This part carries one motor of a small, low-priced quadcopter and hides its wires. Distances count from the motor's axis. A moulded socket holds the outer end from 11 to 22.5 mm, with a 2.4 mm brass sleeve standing upright right through the part at 19.5 mm. The body grips the inner end from 86 to 94.5 mm, where a 2 mm peg enters from below at 90.4 mm; beyond 97 mm the room is needed for wiring. Socket and grip can be bored to suit any diameter up to 10 mm. Three 1.1 mm wires and two of 0.6 mm run inside, past the sleeve. The motor lifts with 1.5 N. We need 200,000 a year, and each gram counts.

Bending at the body's grip is 1.5 N x 86 mm = 129 N mm, which is little, so stiffness and wire room set the size. A tube 9 mm outside and 8 mm inside leaves 2.8 mm on each side of the sleeve, enough for the wires. In phenolic laminate it bends about 0.4 mm at full thrust, with about 6 MPa at the peg hole. Carbon would be much stiffer, but the price rules it out.

The tube is sawn to 85 mm, from 11 to 96 mm, so it fills the whole grip. A 2.45 mm hole goes through both walls for the sleeve, 8.5 mm from the outer end. The 2 mm peg hole pierces only the lower wall, 5.6 mm from the inner end. The inner edges of both ends are broken by 0.15 mm, so they don't cut the wires as these are drawn through.

The model, in CadQuery:

```python
"""Arm tube. Its outer end is at x = 0, 11 mm from the motor's axis; +x runs toward the body and +z up."""

import math
import cadquery as cq

MOTOR_SQUARE = 177
ARM_ANGLE = 36
ARM_RUN = MOTOR_SQUARE / 2 / math.cos(math.radians(ARM_ANGLE))
ARM_D = 9
TUBE_WALL = 0.5
TUBE_DEBURR = 0.15
ARM_LENGTH, ARM_END = 85, 11
ARM_START = ARM_RUN - ARM_END - ARM_LENGTH
PEG_AT = 19
PEG_HOLE = 2
LINER_HOLE = 2.45
MOUNT_SCREW_AT = 19.5


def tube(d, length, wall=TUBE_WALL):
    return cq.Workplane("YZ").circle(d / 2).circle(d / 2 - wall).extrude(length)


liner_hole = (
    cq.Workplane("XY")
    .center(MOUNT_SCREW_AT - ARM_END, 0)
    .circle(LINER_HOLE / 2)
    .extrude(ARM_D, both=True)
)
peg_hole = (
    cq.Workplane("XY")
    .center(ARM_LENGTH + ARM_START - PEG_AT, 0)
    .circle(PEG_HOLE / 2)
    .extrude(-ARM_D)
)

arm = (
    tube(ARM_D, ARM_LENGTH)
    .edges(cq.selectors.RadiusNthSelector(0))
    .chamfer(TUBE_DEBURR)
    .cut(liner_hole)
    .cut(peg_hole)
)

result = arm
```
